The top of a pallet lifter is a thin plate on two side beams. This part supports its middle, where the whole 200 kg payload may rest, and carries a load sensor.

Datum: the part's centre line at the plate's underside, x across.

- The beams' inner faces are at x = ±179. Each is 10 mm thick and 26 mm deep, on rollers 368 mm apart, with a 5 mm pin 7.5 mm down, standing 10 mm proud, and 5.5 mm holes for M5 × 20 at 9 mm to either side.
- The sensor's shelf, 2 mm thick, hangs from M3 screws at x = ±12.
- A motor bracket stands 16.5 mm to one side, the sensor 16 mm to the other, with a soft rubber collar 1.2 mm thick round its top.
- A coupling turns 20 mm below the plate. In an overrun the platform drops 1.6 mm towards it.
- Dry halls; 300 a year.

The payload puts 1962 N at the middle of a 358 mm span, with little depth to resist it. Shelf, overrun and sag must share the 20 mm above the coupling with the bar.

A 30 × 15 mm flat bar fits only with a thinner shelf. At the M3 holes the stress is 981 N × 167 mm / 1012 mm³ = 162 MPa, under half the yield of S355. It sags 1.1 mm, which with a 2 mm shelf would leave about 0.3 mm over the coupling in the worst overrun, before any sag of the beams themselves. The beams sag up to 981 N × (368 mm)³ / (48 × 210,000 MPa × 14,647 mm⁴) = 0.33 mm, and the bar can drop 0.1 mm before it rests on its pins, so a 2 mm shelf could touch the coupling. The shelf's designer is therefore asked to make it 1.5 mm thick, which leaves 20 − 15 − 1.5 − 1.6 − 1.1 − 0.33 − 0.1 = about 0.4 mm; this needs a test. A 16 mm bar would touch. The 30 mm width leaves 1.5 mm to the bracket and 1 mm to the sensor, whose collar is squeezed by 0.2 mm there.

The bar is sawn to length, drilled and tapped in a jig, then zinc-plated. Each end has two M5 threads and a 5.2 mm hole for the pin. The pin has 0.1 mm of play and the screws 0.25 mm, so the pin takes the load before the screws do.

The part in OpenSCAD (millimetres):

```openscad
// Sensor bar. Carries the middle of the plate with the whole payload on it, and the sensor, so that the plate lifts off without a lead.
// The origin is the centre of the bar, 7.5 mm below the plate's underside.

$fn = 96;
eps = 0.01;

PITCH = 0.8;  // M5
LEAD_IN = 0.5;
DRILL_POINT = 0.3;  // of the diameter
BEAM_X = 184;
SENSOR_SCREW_X = 12;
// section, and depth of the holes in its ends
SENSOR_BAR_W = 30;
SENSOR_BAR_H = 15;
SENSOR_BAR_DEPTH = 12;
DOWEL_EASY = 5.2;  // hole for a beam's 5 mm pin, with 0.1 of play all round
BEAM_T = 10;
TIE_SCREW_Y = 9;
TIE_L = 2 * BEAM_X - BEAM_T;

// A blind thread down from the origin, drilled three pitches deeper.
module tapped(d, depth) {
    translate([0, 0, -depth])
        cylinder(d = d, h = depth + eps);
    translate([0, 0, -depth - 3 * PITCH])
        cylinder(d = d - PITCH, h = depth + 3 * PITCH + eps);
}

// A blind pin hole down from the origin, with a lead-in and a drill point.
module dowel_hole(d, depth) {
    rotate_extrude()
        polygon([
            [0, -depth - DRILL_POINT * d],
            [d / 2, -depth],
            [d / 2, -LEAD_IN],
            [d / 2 + LEAD_IN + eps, eps],
            [0, eps]
        ]);
}

difference() {
    cube([TIE_L, SENSOR_BAR_W, SENSOR_BAR_H], center = true);

    for (x = [-SENSOR_SCREW_X, SENSOR_SCREW_X])
        translate([x, 0, 0])
            cylinder(r = 1.5, h = SENSOR_BAR_H + 2 * eps, center = true);

    for (s = [1, -1])
        translate([s * TIE_L / 2, 0, 0])
            rotate([0, s * 90, 0]) {
                dowel_hole(DOWEL_EASY, SENSOR_BAR_DEPTH);
                for (y = [-TIE_SCREW_Y, TIE_SCREW_Y])
                    translate([0, y, 0])
                        tapped(5, SENSOR_BAR_DEPTH);
            }
}
```
